- Holds one pressed face powder, about 4 g, in a four-shade compact: 400,000 a year.
- A filler presses the powder into it before it is fitted. The cake should be about 3 mm thick at its edges and at least 25 mm across both ways.
- It drops into a plastic well. From the centre of the well's floor: 29.83 mm square at the floor, 29.9 mm at the top, 4.0 mm deep, upright corners R0.4.
- A dot of hot melt, 14 mm across and 0.3 mm thick, lies between pan and floor.
- The rim must stay below the top of the well, and fingers and brushes touch it.
- Load in use: 10 N from a fingertip.

Pressing happens outside the well, so the pan has to be a stiff little cup in its own right. Drawn aluminium, 3003-H14 in 0.3 mm sheet, does that at low weight, and 400,000 a year pays for the die.

At 29.5 mm square it has 0.2 mm of room a side at the top of the well and about 0.17 mm at the floor. It is 3.5 mm deep; with the glue that makes 3.8 mm, so the rim sits 0.2 mm below the well's edge. Inside, 3.2 mm of depth and 28.9 mm of width take the cake.

The upright corners are R1 outside, which is tight for a draw, so they are restruck after it. The foot has a 0.9 mm radius outside and 0.6 mm inside. The rim is pinch-trimmed level, then tumbled to blunt it for fingers and brushes.

CAD program (FreeCAD, mm):

```python
"""Pan. Origin in the middle of its underside, which the glue holds 0.3 mm above the well's floor."""

import FreeCAD as App
import Part
from FreeCAD import Vector

PAN, PAN_R = 29.5, 1
PAN_H = 3.5
SHEET = 0.3
PAN_FOOT_R = 0.9
PAN_INSIDE = PAN - 2 * SHEET


def rounded_block(side, corner_r, foot_r, z):
    """Square block standing on z, with its upright edges and its foot rounded."""
    block = Part.makeBox(side, side, PAN_H, Vector(-side / 2, -side / 2, z))
    uprights = [e for e in block.Edges if e.BoundBox.ZLength > PAN_H / 2]
    block = block.makeFillet(corner_r, uprights)
    underside = min(block.Faces, key=lambda f: f.CenterOfMass.z)
    return block.makeFillet(foot_r, underside.Edges)


inside = rounded_block(PAN_INSIDE, PAN_R - SHEET, PAN_FOOT_R - SHEET, SHEET)

pan = rounded_block(PAN, PAN_R, PAN_FOOT_R, 0).cut(inside)

result = pan
Part.show(result)
```
